- Two of these, one on each side of a catapult rail, hold a carriage against its elastics and let it go on command. 400 a year.
- Datum: the pivot, an M6 bolt across the rail. Forward is the launch direction.
- The carriage's catch is a 10 mm round spacer, 44 mm ahead of the pivot and level with it. It pulls forward with 525 N on each lever.
- An actuator link pushes one lever forward by 30 mm, through an M4 screw 110 mm below the pivot. It gives 300 N.
- Both levers must turn together; an M6 bolt with a spacer may tie them above the pivot.
- A 6 mm safety pin passes 46 mm below the pivot.
- The lever runs beside a flat bracket. Outdoors, often wet.

The pull must not open the hook, and a modest push must. I put the hook's face square to the line from pivot to catch, so the 525 N passes through the pivot and only friction resists.

It is a flat shape, so I laser-cut it from 4 mm S355 and powder coat it. The pivot is drilled to 6.2 mm for a closer fit than the 6.6 mm holes for tie and safety pin, and the tail is tapped M4 for the link's screw.

The hook passes over the catch, and its lip reaches 5 mm below the catch's centre. A 30 mm push on the 110 mm tail turns the lever 16°, which lifts the lip about 3.7 mm clear of the spacer. The narrowest section above the hook's mouth is about 18 mm deep and sees 41 MPa. The tail is 20 mm wide. The tie hole sits up and forward of the pivot, clear of the hook.

The part in build123d (millimetres):

```python
"""Release lever. The hook lies in line with the pivot, so that the pull doesn't open it.

Drawn with x forward and y up; the pivot stands at (478, 25), not at the origin."""

from build123d import *

CUT = Mode.SUBTRACT
CLEAR = 6.6
PLATE = 4
CROSS_BOLTS = ((522, 25), (785, 25))
LEVER_PIVOT = (478, 25)
LEVER_TIE = (492, 54)
LEVER_TAIL = (478, -85)
SAFETY_PIN = (LEVER_PIVOT[0], -21)


def holes(points, d):
    with Locations(*points):
        Circle(d / 2, mode=CUT)


def bar(a, b, width, mode=Mode.ADD):
    SlotCenterPoint(((a[0] + b[0]) / 2, (a[1] + b[1]) / 2), b, width, mode=mode)


y, z = CROSS_BOLTS[0]
with BuildPart() as lever:
    with BuildSketch():
        bar(LEVER_PIVOT, LEVER_TAIL, 20)
        bar(LEVER_PIVOT, LEVER_TIE, 24)
        Polygon((LEVER_PIVOT[0], z + 6), (y + 5.8, z + 6), (y + 5.8, z - 5), (y + 11, z - 5), (y + 21, z + 10), (y + 14, z + 22), (LEVER_TIE[0] + 4, LEVER_TIE[1] + 11), align=None)
        holes([LEVER_PIVOT], 6.2)
        holes([LEVER_TIE, SAFETY_PIN], CLEAR)
        holes([LEVER_TAIL], 4)
    extrude(amount=PLATE)

result = lever.part
```
